From the chamber deck, cables and thin hoses climb the cabinet's sides to the fascia, the gas box and the RF source. They need something to be tied to on the way up, with up to three bundles kept separate.

Datum is the top of the deck's side rail. The roof's side rail has its underside 1138.5 mm above that. Both are 40 mm steel tubes, one over the other, and the piece is fixed to them alone. Bundles lie on its inboard face.

Behind it, toward the side panel, the panel's recessed pulls leave 17 mm. At one place two of these pieces stand side by side, with their centre lines 78 mm apart, and the gas box ends 43 mm before the first centre line.

Nothing moves here, and the load is the hanging weight of the cables. There are four in each machine, so plan for 80 a year.

The cables hang, so their weight pulls along the piece and hardly bends it. A flat strip of 2 mm DC01 is therefore enough. It is laser cut without any bend, welded between the two rails at its ends and powder coated with the frame. Being flat, it also leaves the whole 17 mm behind it free for threading ties.

Its length is the full 1138.5 mm between the rails. The width is 76 mm, so two strips at 78 mm centres stand 2 mm apart, and the first clears the gas box by 5.

Three lanes, 24 mm apart, keep the bundles separate. Each has a pair of slots, 10 x 3 mm, at nine heights 130 mm apart. The slots in a pair are 12 mm apart between centres, which leaves a 9 mm bridge for the tie to hold. Outside the last slots 6.5 mm of sheet remain, so the edges stay whole.

The model, in CadQuery:

```python
"""Cable riser. x points up and z toward the side panel.
The origin is the middle of the inboard face, 569.25 above the top of the deck's side rail."""

import cadquery as cq

TOP = 1900
SKIN = 1.5
TUBE = 40
UNDER_ROOF = TOP - SKIN
DECK_Z = 700
DECK_TOP = DECK_Z + TUBE / 2
CABLE_RAIL_T = 2
TIE_PITCH = 130
TIE_SLOT = (10, 3)
TIE_BRIDGE = 12
RISER_Z = (DECK_TOP, UNDER_ROOF - TUBE)
RISER_LANE = 24
RISER_TIES = 9


def tie_bridges(count, pitch):
    """Pairs of slots for cable ties, in three lanes along x."""
    slots = cq.Workplane("XY")
    for y in (-TIE_BRIDGE / 2, TIE_BRIDGE / 2):
        row = (
            cq.Workplane("XY", origin=(0, y, 0))
            .rarray(TIE_PITCH, pitch, count, 3)
            .rect(*TIE_SLOT)
            .extrude(CABLE_RAIL_T)
        )
        slots = slots.add(row)
    return slots.combine()


riser = cq.Workplane("XY").box(
    RISER_Z[1] - RISER_Z[0],
    2 * (1.5 * RISER_LANE + 2),
    CABLE_RAIL_T,
    centered=(True, True, False),
)
riser = riser.cut(tie_bridges(RISER_TIES, RISER_LANE))

result = riser
```
